- Job: hold a rubber buffer or a small damper off a frame plate, to stop a swinging wheel carrier or a battery.
- Frame plate: 4 mm mild steel, part of a welded frame, with a slot 20.4 mm long, whose width can be cut to suit. Its far face must stay flat, because a battery slides along it.
- Buffer or damper: a foot up to 20 mm across with an M6 stud 6 mm long. Its axis lies 31 mm from the plate's near face and square to the slot's long side.
- Load: up to 900 N along the stud's axis, when a laden robot's carrier hits its stop.
- Environment: indoors, under a robot, with splashes from the floor.
- Quantity: 8,000 a year.

The buffer pushes 31 mm out from the frame plate, so bending at the root decides the thickness. A lug 30 mm wide and 6 mm thick sees 900 x 31 / 180 = 155 MPa, which S235 stands. In 4 mm, like the frame, it would be 349 MPa and yield.

At 6 mm the M6 stud also finds thread over its whole length, so the hole is tapped straight into the plate and needs no nut.

It is laser cut flat, with no fold. A tab 20 mm long locates it in the slot for welding. The tab is 3.5 mm deep, half a millimetre short of the plate's far face, which leaves that face clear for the battery. The lug is 44 mm long, 3 mm past the buffer's edge, and its outer corners are rounded to 8 mm. It is coated together with the frame.

The model, in OpenSCAD:

```openscad
// Stop lug. Holds a rubber buffer over a rocker or in front of the battery, or a damper under a rocker's tail.

$fn = 96;

eps = 0.01;

FRAME_T = 4;
TAB_SHORT = 0.5;
SEAT_T = 6;
LUG_L = 44;
LUG_W = 30;
LUG_TAB = 20;
LUG_HOLE = 31;
TAB_H = FRAME_T - TAB_SHORT;
CORNER_R = 8;
HOLE_R = 3;

module plate() {
    hull() {
        translate([0, -LUG_W / 2])
            square([LUG_L - CORNER_R, LUG_W]);
        for (y = [-1, 1])
            translate([LUG_L - CORNER_R, y * (LUG_W / 2 - CORNER_R)])
                circle(r = CORNER_R);
    }
    square([2 * TAB_H, LUG_TAB], center = true);
}

module lug() {
    difference() {
        linear_extrude(height = SEAT_T)
            plate();
        translate([LUG_HOLE, 0, -eps])
            cylinder(r = HOLE_R, h = SEAT_T + 2 * eps);
    }
}

lug();
```
